- Top rail on the long side of a roof curb: seats a rooftop unit, holds it down and shelters the roofing's edge.
- Datum: seat top and the rail's inner face; distances run outwards.
- Seat 25.4 mm wide, 1119.2 mm long at the inner face; it meets end rails at square corners. The end rails' ledges fill the outer corners.
- It saddles a wall head 21.4 mm wide that starts 2 mm out. Seven 5.5 mm screws enter the head's lip 9.5 mm down.
- Deck members weld to an upright inner face, at least 20 mm deep.
- Roofing 4 mm thick lies on boards whose face is 19 mm out, and tucks up behind the rail.
- The unit's base rail starts 33.2 mm out, its underside 65.7 mm down. It is screwed from below, through holes drilled in the ledge on site, and lifts with 2.1 kN.
- 1000 a year, outdoors.

One folded section does all three jobs: 1.5 mm galvanised steel, laser cut, three bends.

- The inner leg is 25.4 mm deep, for the deck welds. With the outer leg it leaves 0.5 mm on either side of the wall head.
- The outer leg's inner face is 23.9 mm out, so the roofing has a 4.9 mm slot. The leg is 70 mm deep.
- The ledge reaches 50.8 mm out, 17.6 mm under the unit's rail, with 2.8 mm of air for the screws to draw up. Spread evenly, the lift bends it to 2100 x 17.5/(1119 x 1.5²/6) = 88 MPa; the stress close to each screw needs a test.

Seven 6 mm holes take the rail screws, at 0.3 kN each. The ends are mitred on the flat top only, with relief where the bends meet, so that the corners can be folded and welded.

CAD program (CadQuery, mm):

```python
"""Side rail."""

import cadquery as cq

INCH = 25.4
LENGTH = 44.0625 * INCH
SHEET = 1.5
RAIL_TOP, SKIRT, LEDGE = INCH, 70, INCH
LEG = INCH  # depth of the inner leg
RELIEF = 2.5 * SHEET  # where bends meet at a corner
LEDGE_ROOT = RAIL_TOP - SHEET + RELIEF
RAIL_SCREWS, RAIL_SCREW_END, RAIL_SCREW_DROP, RAIL_HOLE = 7, 3 * INCH, 9.5, 6  # over 1.5 diameters from the lip's edge
RAIL = [
    (0, -LEG), (0, 0), (RAIL_TOP, 0), (RAIL_TOP, SHEET - SKIRT), (RAIL_TOP + LEDGE, SHEET - SKIRT),
    (RAIL_TOP + LEDGE, -SKIRT), (RAIL_TOP - SHEET, -SKIRT), (RAIL_TOP - SHEET, -SHEET), (SHEET, -SHEET), (SHEET, -LEG),
]
OUTER_BENDS = [RAIL[1], RAIL[2], RAIL[6]]
INNER_BENDS = [RAIL[3], RAIL[7], RAIL[8]]


def folded(section, thickness, length):
    """A length of folded sheet along x; the inside radius is one thickness."""
    sheet = cq.Workplane("YZ", origin=(-length / 2, 0, 0)).polyline(section).close().extrude(length)
    for bends, radius in ((OUTER_BENDS, 2 * thickness), (INNER_BENDS, thickness)):
        for y, z in bends:
            sheet = sheet.edges(cq.selectors.NearestToPointSelector((0, y, z))).fillet(radius)
    return sheet


length = LENGTH
skirt_over = RAIL_TOP - SHEET
ledge_over = LEDGE_ROOT

end, mitre = length / 2, RAIL_TOP - RELIEF
half = [(end, 0), (end, RELIEF), (end + RELIEF, RELIEF), (end + mitre, mitre), (end + skirt_over, mitre),
        (end + skirt_over, LEDGE_ROOT), (end + ledge_over, LEDGE_ROOT), (end + ledge_over, RAIL_TOP + LEDGE)]
blank = (
    cq.Workplane("XY")
    .polyline(half + [(-x, y) for x, y in reversed(half)])
    .close()
    .extrude(-SKIRT)
)
corners = (
    cq.Workplane("XY")
    .pushPoints([(end + RAIL_TOP, RAIL_TOP), (-end - RAIL_TOP, RAIL_TOP)])
    .box(2 * RELIEF, 2 * RELIEF, 2 * RELIEF)
)
pitch = (length - 2 * RAIL_SCREW_END) / (RAIL_SCREWS - 1)
screws = (
    cq.Workplane("XZ", origin=(0, RAIL_TOP, -RAIL_SCREW_DROP))
    .rarray(pitch, 1, RAIL_SCREWS, 1)
    .circle(RAIL_HOLE / 2)
    .extrude(SHEET)
)

result = folded(RAIL, SHEET, length + 2 * ledge_over).intersect(blank).cut(corners).cut(screws)
```
